What is wanted is the end cover that closes a motor's encoder space and carries its signal connector. Distances run back from the joint face; angles (anticlockwise) and sides are as seen from it.

1. Encoder plate: spigot 76.97 across and 2 long, O-ring 77 × 1.5. Four M3 × 20 screws with 1 mm washers lie on a 93 circle, from 30° every 90°. They must reach about 15 ahead of the joint.
2. Inside: a circuit board 64 across, with plugs and a wire loop that reach 20 back.
3. Connector: flange 23 square on four M3 × 6 screws at 17.6 × 17.6, seat 42.2 above the axis, 16.7 to the right and 15.6 back. Its body is 12.2 across below the flange. A ring gasket, 17.8 outside and 1.5 thick, seals it.
4. IP67 with the plug fitted, so no screw hole may open inward. The cover may end no more than 27 behind the joint, which keeps the motor to its length of 179.
5. 20,000 a year.

A closed cup with a connector block on its side is cast in one piece in A380. A slide forms the connector's bore, and joint, block face and threads are machined.

The cup is 79 across, tapers by 2° for release, and has a 2.6 floor. It ends at 27, and its inside is 24.4 deep, about 4 more than the wires need.

The flange is 4.2 thick. With the 1 mm washer, a 20 mm screw then reaches 14.8 ahead of the joint. A gland 1.15 deep squeezes the O-ring by 23 %.

The block is about 23.4 wide under the 23 connector. Its bore is 13, and the ring gasket lies in a recess 18 across and 1.2 deep, so the connector seats on metal. The M3 holes are drilled 6.5 deep. On the side nearer the middle they would reach or nearly reach the curved inner wall, so a flat pad inside keeps at least 1.6 mm of metal below them.

The model, in FreeCAD:

```python
"""Encoder cover.

The origin lies on the axis, 112 ahead of the joint face; z runs forward, x to the right and y up, toward the connector.
"""

import math
import FreeCAD as App
import Part
from FreeCAD import Vector

COVER_JOINT = -112
COVER_FLANGE = -116.2
REAR_END = -139
STOCK = 0.5  # on each machined face
DRAFT, CORE_DRAFT = 1, 2
REGISTER_DEPTH = 2.2
COVER_REGISTER_D = 77
COVER_GLAND = (2, 1.15)
TAIL_R, EAR_TOP, EAR_IN, EAR_OUT, EAR_CORNER = 42, 44, 12, 27.3, 3.7
EAR_CIRCLE = 93
EAR_ANGLE = 30
CUP_R, CUP_WALL, CUP_EDGE, CUP_ROOT = 39.5, 2.6, 3, 0.8
COVER_PARTING, COVER_EDGE = -115.2, 0.7
BLOCK_X, BLOCK_W, BLOCK_TOP, BLOCK_CORNER = 16.7, 23.4, 42.2, 2.2
BLOCK_Z, BLOCK_SIDES = (COVER_FLANGE + REAR_END) / 2, (BLOCK_X - BLOCK_W / 2 - 0.2, BLOCK_X + BLOCK_W / 2 + 0.2)
BLOCK_BORE, BLOCK_GLAND, BLOCK_FLOOR, BLOCK_TAP, BLOCK_DRILL = 13, 18, 33.4, 5.5, 6.5
GASKET_FITTED = 1.2
ROUND_PITCH = 17.6
CLEARANCE = {2.5: 2.9, 3: 3.4, 4: 4.5}
TAP_DRILL = {2.5: 2.05, 3: 2.5, 4: 3.3, 5: 4.2}
ORIGIN, AXIS = Vector(0, 0, 0), Vector(0, 0, 1)


def polar(r, angle):
    return r * math.cos(math.radians(angle)), r * math.sin(math.radians(angle))


def lean(length, angle):
    return length * math.tan(math.radians(angle))


EAR_HOLES = [polar(EAR_CIRCLE / 2, EAR_ANGLE + 90 * k) for k in range(4)]
ROUND_HOLES = [(i * ROUND_PITCH / 2, j * ROUND_PITCH / 2) for i, j in ((-1, -1), (1, -1), (1, 1), (-1, 1))]
BLOCK = App.Placement(Vector(BLOCK_X, BLOCK_TOP, BLOCK_Z), App.Rotation(Vector(1, 0, 0), -90))


def register(d, z, way, gland):
    """An O-ring gland, then the counterbore that centres the next housing."""
    width, depth = gland
    floor = z + way * REGISTER_DEPTH
    return [(d / 2 + width, z), (d / 2 + width, z + way * depth), (d / 2 + 0.2, z + way * depth), (d / 2, z + way * (depth + 0.2)), (d / 2, floor)]


COVER_REGISTER = register(COVER_REGISTER_D, COVER_JOINT, -1, COVER_GLAND)


def rounded_corner(before, corner, after, radius):
    """Start, middle and end of the arc that rounds a corner."""
    a, b = (before - corner).normalize(), (after - corner).normalize()
    half = a.getAngle(b) / 2
    reach = radius / math.tan(half)
    middle = corner + (a + b).normalize() * (radius / math.sin(half) - radius)
    return [corner + a * reach, middle, corner + b * reach]


def outline(points, z=0):
    """A closed wire through (x, y) points at height z; a third number rounds that corner."""
    places = [Vector(p[0], p[1], z) for p in points]
    corners = []
    for i, p in enumerate(points):
        if len(p) == 3:
            corners.append(rounded_corner(places[i - 1], places[i], places[(i + 1) % len(places)], p[2]))
        else:
            corners.append([places[i]])
    edges = []
    for corner, following in zip(corners, corners[1:] + corners[:1]):
        if len(corner) == 3:
            edges.append(Part.Arc(*corner).toShape())
        edges.append(Part.LineSegment(corner[-1], following[0]).toShape())
    return Part.Wire(edges)


def half_section(points):
    """The outline of (radius, z) points, ready to revolve about z."""
    return Part.Face(outline(points)).rotated(ORIGIN, Vector(1, 0, 0), 90)


def bored(profile, way):
    """What a boring tool takes: all inside the profile, which it enters toward way."""
    (r, z), (_, floor) = profile[0], profile[-1]
    return half_section([(0, z - way), (r, z - way), *profile, (0, floor)]).revolve(ORIGIN, AXIS, 360)


def tapped_hole(size, tap, drill):
    """A blind tapped hole below z = 0: countersink, thread at its major diameter, core hole and drill point."""
    r, core = size / 2, TAP_DRILL[size] / 2
    section = half_section([(0, 0), (r + 0.2, 0), (r, -0.2), (r, -tap), (core, -tap), (core, -drill), (0, -drill - lean(core, 20))])
    return section.revolve(ORIGIN, AXIS, 360)


def core_pin(diameter, depth, draft=2.5):
    """A cored hole below z = 0."""
    return Part.makeCone(diameter / 2 - lean(depth, draft), diameter / 2, depth, Vector(0, 0, -depth))


def ear_blend(radius, corner, facing, way, blend):
    """The arc from the round to the side of an ear that ends at corner and faces that angle."""
    normal = Vector(*polar(1, facing), 0)
    turn = math.degrees(math.acos((corner.dot(normal) + blend) / (radius + blend)))
    centre = Vector(*polar(radius + blend, facing + way * turn), 0)
    start, end = centre * (radius / (radius + blend)), centre - normal * blend
    middle = centre + ((start - centre) + (end - centre)).normalize() * blend
    return [start, middle, end]


def eared_section(radius, top, side, corner, inset=0):
    """The round of the flange with its four ears, blended into it; inset gives the drafted end."""
    radius, top, outer, inner = radius - inset, top - inset, side - inset, EAR_IN + inset
    inner_tip, outer_tip = Vector(-inner, top, 0), Vector(-outer, top, 0)
    inner_foot = ear_blend(radius, inner_tip, 25, 1, min(corner, 2))
    outer_foot = ear_blend(radius, outer_tip, 180, -1, min(corner, 2))[::-1]
    arcs = [
        inner_foot,
        rounded_corner(inner_foot[-1], inner_tip, outer_tip, min(corner, 1.5)),
        rounded_corner(inner_tip, outer_tip, outer_foot[0], corner),
        outer_foot,
    ]
    ear = []
    for arc, following in zip(arcs, arcs[1:]):
        ear.append(Part.Arc(*arc).toShape())
        ear.append(Part.LineSegment(arc[-1], following[0]).toShape())
    ear.append(Part.Arc(*outer_foot).toShape())
    # the round, as far as the next ear
    start, end = outer_foot[-1], Vector(-inner_foot[0].y, inner_foot[0].x, 0)
    ear.append(Part.Arc(start, (start + end).normalize() * radius, end).toShape())
    return Part.Wire([edge.rotated(ORIGIN, AXIS, 90 * k) for k in range(4) for edge in ear])


def eared_flange(parting, end):
    sections = []
    for z in (parting, end):
        section = eared_section(TAIL_R, EAR_TOP, EAR_OUT, EAR_CORNER, lean(abs(z - parting), DRAFT))
        sections.append(section.translated(Vector(0, 0, z)))
    return Part.makeLoft(sections, True, True)


def cast_block(left, right, bottom, top, front, rear, corner, rounded):
    """A block for a receptacle, drafted toward the rear; so many of its upright edges are rounded, the rear ones first."""
    sections = []
    for z in (front, rear):
        i = lean(abs(z - front), 0.8)
        sections.append(outline([(left + i, bottom + i), (right - i, bottom + i), (right - i, top - i), (left + i, top - i)], z))
    block = Part.makeLoft(sections, True, True)
    upright = [e for e in block.Edges if e.BoundBox.XLength < 0.01 and e.BoundBox.ZLength < 0.01]
    upright.sort(key=lambda e: e.CenterOfMass.z)
    return block.makeFillet(corner, upright[:rounded])


def harness_way(above=2):
    """The cored opening through the cover's block, from so far above it"""
    pin = core_pin(BLOCK_BORE + 2 * lean(above, CORE_DRAFT), above + 16, CORE_DRAFT)
    return pin.transformed((BLOCK * App.Placement(Vector(0, 0, above), App.Rotation())).toMatrix())


def cover_room():
    """The inside of the cup, less a pad that keeps the block's screw holes blind"""
    front, step, floor = COVER_JOINT + STOCK, COVER_JOINT - REGISTER_DEPTH + STOCK, REAR_END + CUP_WALL
    inner, left = CUP_R - CUP_WALL, BLOCK_X - BLOCK_W / 2 - 0.5
    room = half_section([(0, front), (COVER_REGISTER_D / 2 - 0.5, front), (COVER_REGISTER_D / 2 - 0.6, step, 0.7), (inner + 0.1, step), (inner - lean(step - floor, CORE_DRAFT), floor, 1.5), (0, floor)]).revolve(ORIGIN, AXIS, 360)
    sections = []
    for height in (0, COVER_FLANGE - floor):
        i = lean(height, CORE_DRAFT)
        sections.append(outline([(left + i, BLOCK_FLOOR - 0.4 + i, 1.5 - i), (BLOCK_X + 8 - i, BLOCK_FLOOR - 0.4 + i), (BLOCK_X + 8 - i, CUP_R - i), (left + i, CUP_R - i)], floor - 0.5 + height))
    return room.cut(Part.makeLoft(sections, True, True))


def encoder_cover_casting():
    casting = eared_flange(COVER_PARTING, COVER_FLANGE)
    casting = casting.makeFillet(COVER_EDGE, [e for e in casting.Edges if e.CenterOfMass.z < COVER_FLANGE + 0.01])
    casting = casting.fuse(eared_flange(COVER_PARTING, COVER_JOINT + STOCK)).removeSplitter()
    root = [(0, COVER_PARTING), (CUP_R + 1.2, COVER_PARTING), (CUP_R + 1.2, COVER_FLANGE), (CUP_R, COVER_FLANGE, CUP_ROOT)]
    cup = half_section([*root, (CUP_R - lean(COVER_FLANGE - REAR_END, CORE_DRAFT), REAR_END, CUP_EDGE), (0, REAR_END)]).revolve(ORIGIN, AXIS, 360)
    casting = casting.fuse(cup).removeSplitter()
    casting = casting.fuse(cast_block(*BLOCK_SIDES, 15, BLOCK_TOP + 0.7, COVER_PARTING, REAR_END, BLOCK_CORNER, 2)).removeSplitter()
    return casting.cut(cover_room()).cut(harness_way())


cover = encoder_cover_casting()
cover = cover.cut(Part.makeBox(120, 120, 5, Vector(-60, -60, COVER_JOINT)))
cover = cover.cut(bored(COVER_REGISTER, -1))
facing = Part.makeBox(BLOCK_W + 2, BLOCK_W + 3, 2, Vector(-(BLOCK_W + 2) / 2, -(BLOCK_W + 3) / 2, 0))
cover = cover.cut(facing.transformed(BLOCK.toMatrix()))
gland = Part.makeCylinder(BLOCK_GLAND / 2, GASKET_FITTED, Vector(0, 0, -GASKET_FITTED))
cover = cover.cut(gland.transformed(BLOCK.toMatrix()))
for x, y in ROUND_HOLES:
    place = BLOCK * App.Placement(Vector(x, y, 0), App.Rotation())
    cover = cover.cut(tapped_hole(3, BLOCK_TAP, BLOCK_DRILL).transformed(place.toMatrix()))
for x, y in EAR_HOLES:
    cover = cover.cut(Part.makeCylinder(CLEARANCE[3] / 2, 6, Vector(x, y, COVER_JOINT - 6)))

result = cover.removeSplitter()
Part.show(result)
```
